Fire hoses feed the robot through its rear wall, and this piece links each hose coupling to the pipework inside. Sixty a year.

Distances are y, rearward along the pipe. At y = 676 it is welded to a stainless 304 elbow, 88.9 outside and 77.9 bore. It passes the hull's rear wall at y = 742 to 745 and a second wall whose outer face is at y = 805; both have 89.9 holes. The bought coupling has a G3 female thread from y = 815.5 to 843.5. Before that its bore is 89.4, from y = 811.5. It seals on a flat gasket, 87 x 78, squeezed to 1.5 mm against the bottom of the thread at y = 843.5.

Water stands at 13 bar in use and 16 at most, and flows at 40 L/s. A dragged hose pulls rearward with up to 5.5 kN. The tail sees flame, mud and dirty water.

From the elbow at 676 to the gasket at 842 the piece is 166 mm long. It is turned from thick-walled stainless 304 tube, which leaves stock to true up outside, bore and sealing face.

The outside stays at 88.9 to match the elbow, and passes both walls with 0.5 mm a side. The bore is 78, so the water meets no step worth the name. A small bevel prepares the weld end.

The thread is 26 mm long and ends in a plain, square face, which presses the gasket. A relief groove, 5 mm wide and 84.5 across, gives the threading tool room to run out and lets the coupling screw fully home.

That groove is the thinnest place, with 3.25 mm of wall. At 16 bar the hoop stress there is 1.6 × 39 / 3.25 = 19 MPa, and 7.6 kN of end thrust with the hose's 5.5 adds 16 MPa lengthwise. Both are small for 304.

CAD program (CadQuery, mm):

```python
"""Inlet nipple."""

import cadquery as cq

PIPE_D = 88.9
G3 = 87.9
G3_L = 26
G3_RELIEF = 5
INLET_NIPPLE_L = 166


def half_section(*points):
    """The half section of a round piece, as (diameter, z) corners."""
    return cq.Workplane("XZ").polyline([(d / 2, z) for d, z in points]).close()


def nipple(length):
    """Weld end at z = 0, G3 thread at the other."""
    root, relief = length - G3_L, length - G3_L - G3_RELIEF
    return half_section(
        (78, 0),
        (PIPE_D - 3, 0),
        (PIPE_D, 1.5),
        (PIPE_D, relief),
        (84.5, relief),
        (84.5, root),
        (G3, root),
        (G3, length - 1.7),
        (84.5, length),
        (78, length),
    ).revolve(360, (0, 0, 0), (0, 1, 0))


result = nipple(INLET_NIPPLE_L)
```
